Under a gearbox hangs a housing that carries its upright input shaft. The datum is the gearbox's underside, which has an 80 H7 bore 29.5 mm deep, four M10 threads on a 52 mm radius and a 0.5 mm gasket. Two 62 mm bearings, 16 mm wide, hold the shaft: the upper one's top face is 29 mm above the datum, where a lip in the gearbox keeps it down, and the lower one's underside is 128 mm below. The shaft goes in from above with both bearings fitted. Two 52 × 10 mm lip seals close the bottom against oil, and sludge above them must be drainable. A pulley turns 181 mm below the datum. Belts pull with about 1 kN at 206 mm below, and the gear pushes with about 4 kN at 65 mm above. Make 600 a year.

Both bearings must share one axis, and the shaft enters from above with both fitted. So one 62 mm bore runs from the top down to a shoulder under the lower bearing. Spigot, flange face and both seats can then be cut in one holding. Between the seats the bore is eased by 0.6 mm a side, so the lower bearing moves freely once it is through the upper seat, until it reaches its own.

Grey iron, sand cast upright and parted at the flange, suits the round shape and damps noise. The barrel is 78 mm outside, which leaves 8 mm of wall round the lower bearing. The flange is 128 mm across and 12 mm thick, with four 11 mm holes. The 79.96 mm spigot centres the housing in the gearbox.

Below the shoulder is a 46 mm throat, then a 52 mm bore 20 mm deep for both seals. A G1/8 hole into the throat drains the sludge that settles over them. The housing ends 17 mm above the pulley.

CAD program (build123d, mm):

```python
"""Input housing. From its lower end up: two seals, a shoulder, and the seats of both bearings.

z = 0 is its lower end, 164 under the gearbox's underside. The heights below are over the floor, where that underside lies at 390 (CASE_BOTTOM).
"""

from math import cos, radians, sin
from build123d import *

def polar(radius, angle, about=(0, 0)):
    """The point at a radius and angle from another."""
    return (about[0] + radius * cos(radians(angle)), about[1] + radius * sin(radians(angle)))


CLEAR = {4: 4.5, 6: 6.6, 8: 9, 10: 11, 12: 13.5}  # ISO 273
SLUDGE_D = 9.73
BEARINGS = {"6206": (30, 62, 16, 40.2), "6307": (35, 80, 21, 49.4), "6308": (40, 90, 23, 56), "6214": (70, 125, 24, 87),
            "NJ308": (40, 90, 23, 57.5), "NJ215": (75, 130, 25, 94)}  # ISO 15: bore, outside, width; the inner ring's outside
SEAT_FIT = 0.01
LEAD_IN = 1
PRESS_LEAD = (0.6, 2)
INPUT_BEARING = "6206"
GASKET_T = 0.5
CASE_BOTTOM = 390
BOSS_FILLET = 3
INPUT_SEAL = (29.9, 52, 10)
HOUSING_D, BARREL_D, HOUSING_FLANGE_D, HOUSING_FLANGE_T, HOUSING_BOLT_R = 80, 78, 128, 12, 52
HOUSING_TOP, HOUSING_BOTTOM, HOUSING_THROAT_D = 419, 226, 46
INPUT_LOWER_Z = 262  # underside of the lower bearing
SLUDGE_Z = 252
HOUSING_BOLTS = [polar(HOUSING_BOLT_R, a) for a in (0, 90, 180, 270)]
INPUT_UPPER_Z = HOUSING_TOP - BEARINGS[INPUT_BEARING][2]
INPUT_WAIST = (INPUT_LOWER_Z + BEARINGS[INPUT_BEARING][2] + 6, INPUT_UPPER_Z - 6)  # shaft and housing are eased between the bearings
UNDER = (Align.CENTER, Align.CENTER, Align.MAX)


def half_section(points):
    """A section (radius, z) to revolve about Z."""
    with BuildSketch(Plane.XZ) as section:
        with BuildLine():
            Polyline(*points, close=True)
        make_face()
    return section.sketch


def shaft_section(start, steps, lead=1):
    """The section of a stepped shaft, from (diameter, height of its top); each step has a lead-in toward the thinner side."""
    points, low = [(0, 0)], 0
    sizes = [0, *(d for d, _ in steps), 0]
    for k, (d, top) in enumerate(steps):
        r, high = d / 2, top - start
        below, above = (min(lead, (d - other) / 4) for other in (sizes[k], sizes[k + 2]))
        points += [(r - below, low), (r, low + below)] if below > 0 else [(r, low)]
        points += [(r, high - above), (r - above, high)] if above > 0 else [(r, high)]
        low = high
    return half_section([*points, (0, low)])


def stepped_bore(*steps, lead_in=LEAD_IN):
    """A bore under z = 0, from the diameter and depth of each step, the widest first."""
    with BuildPart() as bore:
        for d, depth in steps:
            Cylinder(d / 2, depth, align=UNDER)
        Cone(steps[0][0] / 2, steps[0][0] / 2 + lead_in, lead_in, align=UNDER)
    return bore.part


def circles_at(piece, z):
    """The round edges at a height, the smallest first."""
    return piece.edges().filter_by(GeomType.CIRCLE).filter_by_position(Axis.Z, z - 0.01, z + 0.01).sort_by(SortBy.RADIUS)


def facing(way, x, y, z):
    """With the piece's Z along a level way and its Y up."""
    return Plane((x, y, z), x_dir=(-way[1], way[0], 0), z_dir=way).location


def hanging(point, z):
    """Upside down at a point of the plan."""
    return Location((*point, z), (180, 0, 0))


RIGHT = (1, 0, 0)

flange, length = CASE_BOTTOM - GASKET_T, HOUSING_TOP - HOUSING_BOTTOM
seat_d = BEARINGS[INPUT_BEARING][1] - SEAT_FIT
(low, high), (rise, run) = (z - HOUSING_BOTTOM for z in INPUT_WAIST), PRESS_LEAD
with BuildPart() as housing:
    revolve(shaft_section(HOUSING_BOTTOM, [(BARREL_D, flange - HOUSING_FLANGE_T), (HOUSING_FLANGE_D, flange), (HOUSING_D - 0.04, HOUSING_TOP)]), Axis.Z)
    fillet(circles_at(housing, flange - HOUSING_FLANGE_T - HOUSING_BOTTOM)[0], BOSS_FILLET)
    with Locations(hanging((0, 0), 0)):
        add(stepped_bore((INPUT_SEAL[1], 2 * INPUT_SEAL[2]), (HOUSING_THROAT_D, length)), mode=Mode.SUBTRACT)
    with Locations((0, 0, length)):
        add(stepped_bore((seat_d, HOUSING_TOP - INPUT_LOWER_Z)), mode=Mode.SUBTRACT)
    revolve(half_section([(0, low), (seat_d / 2, low), (seat_d / 2 + rise, low + run), (seat_d / 2 + rise, high - run), (seat_d / 2, high), (0, high)]),
            Axis.Z, mode=Mode.SUBTRACT)
    with Locations(*HOUSING_BOLTS):
        Hole(CLEAR[10] / 2)
    with Locations(facing(RIGHT, BARREL_D / 2, 0, SLUDGE_Z - HOUSING_BOTTOM)):
        Hole(SLUDGE_D / 2, BARREL_D / 2)

result = housing.part
```
